- Fixed plate before a turning tool disc. It carries the pot-tilting air cylinder and keeps the disc's end play to 0.1 mm. Frame: x right, y rearward from the tool pots' mouths, z up from the disc's axis, in mm.
- Behind: four M10 bosses at x = ±48, z = ±42, with shims to y = 82.9. Two 100 × 24 wear strips, 6 thick, at z = ±128, M6 at x = ±27, greased at x = -42 from M6 nipples. The disc's raised rim turns round the plate at radius 209.
- In front: the cylinder, 75 wide, M8 at x = ±50, z = -19 and -152; cover posts, M8, at x = ±70, z = 99 and -178; a sensor bracket, M6, at x = 71, z = -71 and -121; three cable tie mounts, M4, at x = 63, z = 6, at x = 30, z = 62 and at x = -70, z = -65.
- M12 disc sensor at x = 60, z = 150. Tubes and leads pass at x = ±30, z = 16.
- Overhanging tools press the upper strip with about 1,177 N × 0.268 / 0.253 = 1,247 N.
- Coolant mist; 400 a year.

The disc has only 0.1 mm of end play, so this plate has to be stiff. The upper strip lies 86 mm above the nearest screws, and the plate also bends over the 84 mm between the upper and the lower screws. With 1,247 N on the strip, a plate 164 mm wide and 15 mm thick bends there by up to 1,247 × 86² × (86 + 84) / (3 × 210,000 × 46,100) = 0.054 mm, about half the play. At 12 mm it would be 0.105 mm, slightly more than the play itself.

A fully loaded disc leans forward about its lowest rear pads, 125 mm below the axis. Its top edge, 273 mm above the axis, can come (0.1 + 0.054) × (273 + 125) / 253 = 0.24 mm forward.

The cylinder stands 3 mm further forward than on a 12 mm plate, but the jaws of its fork must stay where the pots' rollers run. So the fork's designer is asked to set the holes for the cylinder's rods 3 mm further forward from the jaws, at y = 30.4. The cover posts stand in seats 3 mm deep, which keep the cover's screws behind the shroud's front edge. Shorter posts would do the same, but the arm's cam box uses the same post for its chain tensioner. The two 30 mm holes are sunk 3 mm at the back, so that snap bushings for a 12 mm panel catch there.

S235 is stiff and cheap, and it takes threads for everything bolted on. The outline and the two 30 mm holes for tubes and leads are cut by laser. The smaller holes are drilled in a jig, the seats for posts and bushings are counterbored, and the plate is blackened.

It reaches from z = -190 to 165, to hold both the lower cover posts and the disc sensor. Corners cut by 6 mm keep it more than 4 mm inside the disc's turning rim.

The upper strip gets its grease straight through the plate. The cylinder stands before the lower one, so that grease comes from the left edge, through a 5 mm channel 43 mm long.

CAD program (build123d, mm):

```python
"""Cylinder plate."""

from build123d import *

STANDOFF_XZ = [(x, z) for x in (-70, 70) for z in (99, -178)]
DISC_FRONT = 89
WEAR_T = 6
END_PLAY = 0.1
STRIP_SCREW_X = 27
STRIP_GREASE_X = -42
HOME_XZ = (60, 150)
POST_XZ = [(x, z) for x in (-48, 48) for z in (-42, 42)]
GREASE_TAP = 8
GREASE_WAY = 3
PLATE_T, PLATE_X, PLATE_Z, PLATE_HOLE = 15, 82, (-190, 165), 30
POST_SEAT, BUSHING_SEAT = (16, 3), (34, 3)  # diameter, depth: in front for the cover posts, at the back for the barbs of bushings that suit 12 mm
PLATE_BACK = DISC_FRONT - END_PLAY - WEAR_T
PLATE_FRONT = PLATE_BACK - PLATE_T
STRIP_Z = 128
CYLINDER_W = 75
CYLINDER_L = 155
CYLINDER_Z = -163
CYLINDER_Y = PLATE_FRONT - CYLINDER_W / 2
SENSOR_SHEET = 3
LOOM_Z = 16
BUSHING_X = 30
PLATE_TIES = [(63, 6, -120), (BUSHING_X, 62, 0), (-70, -65, 0)]  # x, z and turn: for the tilt sensors' leads, the home sensor's, and the lower tube
RIGHT = (1, 0, 0)
LEFT = (-1, 0, 0)
BACK = (0, 1, 0)
FRONT = (0, -1, 0)
UP = (0, 0, 1)
HIGH = (Align.CENTER, Align.CENTER, Align.MAX)
CUT = Mode.SUBTRACT


def at(x, y, z, way=UP):
    """A place whose z axis points along way."""
    return Location(Plane((x, y, z), x_dir=UP if abs(way[0]) == 1 else RIGHT, z_dir=way))


def within(frames, places):
    frames, places = [p if isinstance(p, list) else [p] for p in (frames, places)]
    return [frame * place for frame in frames for place in places]


def raised(places, height):
    return within(places, Pos(0, 0, height))


HERE = Pos(0, 0, 0)
STANDOFFS = [at(x, PLATE_FRONT, z, FRONT) for x, z in STANDOFF_XZ]
PLATE_SCREWS = [at(x, PLATE_FRONT, z, FRONT) for x, z in POST_XZ]
STRIPS = [at(0, PLATE_BACK, z, BACK) for z in (STRIP_Z, -STRIP_Z)]
STRIP_HOLES, STRIP_GREASE_HOLE = [Pos(hand * STRIP_SCREW_X, 0, 0) for hand in (-1, 1)], Pos(STRIP_GREASE_X, 0, 0)
STRIP_NIPPLES = [at(STRIP_GREASE_X, PLATE_FRONT, STRIP_Z, FRONT), at(-PLATE_X, PLATE_FRONT + PLATE_T / 2, -STRIP_Z, LEFT)]  # the lower strip lies behind the cylinder
STRIP_WAY = (5, PLATE_X + STRIP_GREASE_X + GREASE_WAY)  # from the plate's edge: diameter, depth
PLATE_TIE_MOUNTS = [at(x, PLATE_FRONT, z, FRONT) * Rot(0, 0, turn) for x, z, turn in PLATE_TIES]
BUSHINGS = [at(x, PLATE_FRONT, LOOM_Z, FRONT) for x in (-BUSHING_X, BUSHING_X)]  # tubes, leads
CYLINDER = Pos(0, CYLINDER_Y, CYLINDER_Z)
CYLINDER_SCREWS = [at(x, CYLINDER_W / 2 - 6, z, FRONT) for x in (-50, 50) for z in (11, CYLINDER_L - 11)]
TILT_BRACKET_SCREWS = [at(71, PLATE_FRONT - 3, z, FRONT) for z in (-71, -121)]
HOME_HOLE = at(HOME_XZ[0], PLATE_FRONT, HOME_XZ[1], FRONT)
PLATE_TAPS = {8: STANDOFFS + raised(within(CYLINDER, CYLINDER_SCREWS), -6), 6: [*within(STRIPS, STRIP_HOLES), *raised(TILT_BRACKET_SCREWS, -SENSOR_SHEET), STRIP_NIPPLES[0]], 4: PLATE_TIE_MOUNTS}


def block(xs, ys, zs, mode=Mode.ADD):
    with Locations((sum(xs) / 2, sum(ys) / 2, sum(zs) / 2)):
        Box(*(abs(b - a) for a, b in (xs, ys, zs)), mode=mode)


def bore(places, d, depth):
    with Locations(*within(HERE, places)):
        Cylinder(d / 2, depth, align=HIGH, mode=CUT)


with BuildPart() as plate:
    block((-PLATE_X, PLATE_X), (PLATE_FRONT, PLATE_BACK), PLATE_Z)
    chamfer(plate.edges().filter_by(Axis.Y), 6)
    bore(PLATE_SCREWS, 11, PLATE_T)
    for size, places in PLATE_TAPS.items():
        bore(places, size, PLATE_T)
    bore(STRIP_NIPPLES[1], 6, GREASE_TAP)
    bore(STRIP_NIPPLES[1], *STRIP_WAY)
    bore(STRIPS[1] * STRIP_GREASE_HOLE, GREASE_WAY, PLATE_T / 2)
    bore(HOME_HOLE, 12, PLATE_T)
    bore(BUSHINGS, PLATE_HOLE, PLATE_T)
    bore(raised(BUSHINGS, BUSHING_SEAT[1] - PLATE_T), *BUSHING_SEAT)
    bore(STANDOFFS, *POST_SEAT)

result = plate.part
```
